Inside each vacuum interrupter one contact stands still. This part holds it, leads its current out through the end cap and closes the cap's hole for the life of the unit.

Heights are from the outer joint face, which sits on a flat copper bar:
- At 6 mm: the outside of the end cap, 1.5 mm stainless sheet with a 24 mm hole.
- At 46 mm: the back of the contact disc, 42 mm across, with a central recess 10 mm wide and 2.2 mm deep.
- From below, an M10 bolt reaches 21 mm in and clamps the joint.

Cap and disc are brazed on in a vacuum furnace. Afterwards there is vacuum above the cap and SF6 at 1.4 bar absolute below it.

The current is 630 A, and 20 kA for 3 s. The closed contacts press with 2 kN and meet 10,000 times. We need 1,800 a year.

Oxygen-free copper is the choice because the part is brazed in a vacuum furnace and then has to keep a vacuum: ordinary copper holds oxygen that could come out as gas. It is turned from bar.

A 31 mm flange, 6 mm thick, is both the electrical joint and the stop for the cap. It overlaps the cap's 24 mm hole by 3.5 mm all round, which gives the braze a flat seat. Above it the stem is 23.9 mm, leaving a gap of 0.05 mm a side for the solder to creep into. A 9.9 mm spigot, 2 mm high, centres the contact disc.

The M10 thread is 24 mm deep for a bolt that reaches 21 mm. Its drilled hole ends at 28.5 mm, so 17.5 mm of solid copper remains below the disc and no gas can pass. Round the thread there are still 370 mm² of copper, or 1.7 A/mm² at 630 A.

The part in FreeCAD (millimetres):

```python
"""Fixed stem."""

import FreeCAD as App
import Part
from FreeCAD import Vector

GAS_THREAD = 13.16  # G1/4
PITCH = {3: 0.5, 4: 0.7, 6: 1, 8: 1.25, 10: 1.5, 12: 1.75, GAS_THREAD: 1.337, 14: 1.5, 16: 2}
TAP_DRILL = {3: 2.5, 4: 3.3, 6: 5, 8: 6.8, 10: 8.5, 12: 10.2, GAS_THREAD: 11.8, 14: 12.5, 16: 14}
FIXED_STEM_H = 46
STEM_BASE = 6
BRAZE_GAP = 0.1
COLLAR_D = 24
SPIGOT_D = 10
SPIGOT_H = 2
FIXED_THREAD = (10, 0, 24)


def tapped(size, mouth, end):
    """Blind threads from the mouth to their end, drilled three pitches deeper."""
    beyond = 3 * PITCH[size]
    thread = Part.makeCylinder(size / 2, end - mouth, Vector(0, 0, mouth))
    tap_hole = Part.makeCylinder(TAP_DRILL[size] / 2, end + beyond - mouth, Vector(0, 0, mouth))
    return thread.fuse(tap_hole).removeSplitter()


def turn(*profile):
    """A closed (radius, z) profile, revolved about z."""
    points = [Vector(r, 0, z) for r, z in profile]
    section = Part.Face(Part.makePolygon(points + points[:1]))
    return section.revolve(Vector(0, 0, 0), Vector(0, 0, 1), 360)


def stepped(*steps, start=0, lead=0.5):
    """A shaft along z from (diameter, z where it ends) steps, with a lead-in at both ends."""
    profile, z = [], start
    for d, end in steps:
        profile += [(d / 2, z), (d / 2, end)]
        z = end
    first, last = profile[0][0], profile[-1][0]
    return turn((0, start), (first - lead, start), (first, start + lead), *profile[1:-1], (last, z - lead), (last - lead, z), (0, z))


def make_fixed_stem():
    stem = stepped((31, STEM_BASE), (COLLAR_D - BRAZE_GAP, FIXED_STEM_H), (SPIGOT_D - BRAZE_GAP, FIXED_STEM_H + SPIGOT_H))
    return stem.cut(tapped(*FIXED_THREAD))


result = make_fixed_stem()
Part.show(result)
```
